A field robot's drive unit has two upright side plates, 236 mm apart. Crosspieces between them form its deck, floor and walls, and one design should serve everywhere.
- Each plate has 5.5 mm holes in groups of up to four, on a 20 mm pitch in a line. Along deck and floor the groups repeat every 80.5 mm. The deck's upper face lies 10 mm above the holes' centres.
- The plates are 3 mm thick, and M5 × 12 screws come through them.
- Users fasten gear on top, and fitters fasten trays and panels, with M5 at any place along the piece.
- Worst load: 1,475 N on the middle of one piece.
- Rain, mud and fertiliser dust.
- 1,000 a year.

Fastening at any place calls for slots, and four screws at 20 mm pitch suit a stock 20 × 80 slotted section with four cores. I saw it to 236 mm and tap the cores M5, 12 mm deep, from both ends. The screws reach 9 mm into them. No brackets are needed, and the sawn length sets the distance between the plates.

At 80 mm wide each piece leaves a 0.5 mm joint in the 80.5 mm pitch, which takes up the extrusion's tolerance and lets a floor drain.

The load bends it with 1,475 × 0.236 / 4 = 87 N m. Counting only the 1.8 mm lips of the upper and lower faces, the section modulus is about 1,650 mm³ and the stress 53 MPa, well within 6063-T6. Anodising protects it outdoors and stands the rubbing of clamped gear better than paint.

The model, in FreeCAD:

```python
"""Profile. Deck, front wall, floor and bulkhead are all laid from this one length."""

import FreeCAD as App
import Part
from FreeCAD import Vector

UP = Vector(0, 0, 1)
DOWN = Vector(0, 0, -1)
CORE = {3: 2.5, 4: 3.3, 5: 4.2, 6: 5.0, 8: 6.8, 10: 8.5, 12: 10.5}
CELL, CELLS = 20, 4  # 20-series, slot 6
SLOT_20 = [(3.1, 10), (3.1, 8.2), (5.5, 8.2), (5.5, 6.6), (2.7, 3.8)]
HOLLOW_20 = [(6.2, 2.7), (2.9, 6), (2.9, 8.2)]
CORES_20 = [(k - 1.5) * CELL for k in range(CELLS)]
CORE_THREAD = 12
SPAN = 236


def both_halves(points):
    return [*points, *((-x, y) for x, y in reversed(points))]


def outline(points):
    corners = [Vector(x, y, 0) for x, y in points]
    return Part.Face(Part.makePolygon(corners + corners[:1]))


def slotted_bar(cell, cores, slot, hollow, core_d, corner, span):
    width = cell * len(cores)
    bar = Part.makeBox(width, cell, span, Vector(-width / 2, -cell / 2, 0))
    bar = bar.makeFillet(corner, [e for e in bar.Edges if abs(e.CenterOfMass.z - span / 2) < 1e-6])

    slot_bar = outline(both_halves(slot)).extrude(UP * span)
    hollow_bar = outline(both_halves([*((x, -y) for x, y in reversed(hollow)), *hollow])).extrude(UP * span)

    places = [(x, a) for x in cores for a in (0, 180)] + [(cores[0], 90), (cores[-1], -90)]
    cuts = [slot_bar.rotated(Vector(0, 0, 0), UP, a).translated(Vector(x, 0, 0)) for x, a in places]
    cuts += [hollow_bar.translated(Vector(x + cell / 2, 0, 0)) for x in cores[:-1]]
    cuts += [Part.makeCylinder(core_d / 2, span, Vector(x, 0, 0)) for x in cores]
    return bar.cut(cuts)


part = slotted_bar(CELL, CORES_20, SLOT_20, HOLLOW_20, CORE[5], 1.5, SPAN)
holes = [
    Part.makeCylinder(5 / 2, CORE_THREAD, Vector(x, 0, z), way)
    for x in CORES_20
    for z, way in ((0, UP), (SPAN, DOWN))
]

result = part.cut(holes).removeSplitter()
Part.show(result)
```
